Where a load arm leaves the cross beam of a lifting frame, the corner needs stiffening against sideways swing. Both are steel, S355, and welded together at a right angle. The beam is 85 mm high, the arm 45 mm thick, and their lower edges are level at the corner.

Datum is the inside corner at that level. A roll of 3,000 kg lies in two such arms, 347 mm out from the beam. When the vehicle brakes while running sideways, at 1.2 m/s², one arm may have to hold the whole roll. Cable clips begin 140 mm along the beam, and the roll's end face lies 160 mm from the arm. Each frame has two of these corners, which makes 60 pieces a year.

The sideways force is 3,000 × 1.2 = 3.6 kN, and 347 mm out it makes 1.25 kN·m at the corner. The arm is only 45 mm thick in that direction, so I put a flat triangle into the corner, lying level with the lower edges.

Its legs are 100 mm long, which keeps it clear of both the clips and the roll. Even if it took the whole moment alone, the joint along a leg, 100 × 12 mm, would be bent in its own plane. Its section modulus is 12 × 100² / 6 = 20,000 mm³, so the ends of the leg would see about 62 MPa, well below the 355 MPa at which S355 yields.

The plate is 12 mm thick. The two tips are cut off square at 12 mm, because a sharp point would melt away in the weld; this way the bead can run round the end. It is S355 like its neighbours and comes off the laser ready to weld.

The part in build123d (millimetres):

```python
"""Gusset. The origin is the inside corner at half the plate's thickness, 6 above the datum; the arm runs along -x, the beam along +y."""

import math
from build123d import *

WALL = 12


def corner_edges(points, closed):
    """Lines through points; a third number rounds that corner."""
    spots, ends = [Vector(p[0], p[1]) for p in points], []
    for k, p in enumerate(points):
        here = spots[k]
        if len(p) > 2 and p[2]:
            a, b = (spots[k - 1] - here).normalized(), (spots[(k + 1) % len(spots)] - here).normalized()
            half = math.radians(a.get_angle(b)) / 2
            back = p[2] / math.tan(half)
            ends.append((here + a * back, here + (a + b).normalized() * (p[2] / math.sin(half) - p[2]), here + b * back))
        else:
            ends.append((here, None, here))
    edges = [Edge.make_three_point_arc(*e) for e in ends if e[1] is not None]
    pairs = zip(ends, ends[1:] + ends[:1] * closed)
    return edges + [Edge.make_line(a[2], b[0]) for a, b in pairs if (a[2] - b[0]).length > 1e-6]


def outline(*points):
    """A closed profile."""
    area = sum(a[0] * b[1] - a[1] * b[0] for a, b in zip(points, points[1:] + points[:1]))
    face = Face(Wire(corner_edges(points if area > 0 else points[::-1], True)))
    return face if face.normal_at().Z > 0 else -face


with BuildPart() as p:
    with BuildSketch():
        add(outline((0, 0), (-100, 0), (-100, 12), (-12, 100), (0, 100)))
    extrude(amount=WALL / 2, both=True)

result = p.part
```
